An 8 mm inductive switch must report where a gripper jaw stands. Design the adjustable target that rides in the jaw.

Heights are measured down from the roof of the jaw's pocket. The pocket is 16 wide, open below and toward the jaw's outer end, and closed by a wall at its inner end. The channel floor that the jaw slides over is 9.5 down; the switch face is 10 down and sees steel within 1.5 mm.

The wall has an M4 thread 4.5 down and 3.5 to one side of the middle. You may also push against the wall, 3.5 to the other side. The target must be settable over 8 mm, starting 3 mm from the wall, and stay put under shocks. Keys reach it only from the outer end, along the travel. Within the jaw there are 24 mm from the wall outward, screw heads included.

The switch needs steel and a clear edge, so the block carries a narrow lug. The lug is 3 mm long along the travel and ends 9.2 down, 0.8 from the switch and 0.3 clear of the channel floor. The rest of the block ends 7.9 down, 2.1 from the switch and so out of its range.

Setting takes two screws from the same end. One passes a 4.5 mm clearance hole into the jaw's thread and pulls the block inward. The other runs in the block's own M4 thread and pushes on the wall. Tightened against each other, they lock the block at any point of the 8 mm.

At 15.8 mm wide it has 0.1 play a side, so the pocket keeps it from turning. It is 8 mm long, which gives the M4 thread two diameters. Free-cutting steel 11SMnPb30 mills cleanly; zinc keeps rust off.

The model, in build123d:

```python
"""Switch cam. Its origin lies between the two screws, 4.5 below the pocket's roof, on the face toward the pocket's wall; x runs outward and z up.

CAM_Z and CAM_POCKET_Z are heights above the gripper's mounting face.
"""

from build123d import *

THREADS = {"M3": (3, 0.5, 2.5), "M4": (4, 0.7, 3.3), "M5": (5, 0.8, 4.2), "M8": (8, 1.25, 6.8), "M10": (10, 1.5, 8.5), "G1/8": (9.728, 0.907, 8.8)}
CAM_Y, CAM_Z = 3.5, 92
CAM_POCKET_W = 16
CAM_POCKET_Z = 96.5
CAM_L, CAM_H, CAM_PLAY, CAM_LUG_L, CAM_LUG_H, CAM_HOLE = 8, 7.8, 0.1, 3, 1.3, 4.5
CAM_W = CAM_POCKET_W - 2 * CAM_PLAY
CAM_TOP = CAM_POCKET_Z - CAM_PLAY - CAM_Z
BELOW = (Align.CENTER, Align.CENTER, Align.MAX)


def hole(d, deep, lead=0.0):
    """A hole below each current location, with a chamfer at its mouth if a lead is given."""
    Cylinder(d / 2, deep, align=BELOW, mode=Mode.SUBTRACT)
    if lead:
        Cone(d / 2, d / 2 + lead, lead, align=BELOW, mode=Mode.SUBTRACT)


def tapped(thread, deep, drilled, lead=0.0):
    major, _, core = THREADS[thread]
    hole(major, deep, lead)
    hole(core, drilled)


with BuildPart() as cam:
    with Locations((CAM_L / 2, 0, CAM_TOP)):
        Box(CAM_L, CAM_W, CAM_H, align=BELOW)
    with Locations((CAM_LUG_L / 2, 0, CAM_TOP - CAM_H)):
        Box(CAM_LUG_L, CAM_W, CAM_LUG_H, align=BELOW)
    with Locations(Plane.YZ.offset(CAM_L)):
        with Locations((-CAM_Y, 0)):
            hole(CAM_HOLE, CAM_L)
        with Locations((CAM_Y, 0)):
            tapped("M4", CAM_L, CAM_L)

result = cam.part
```
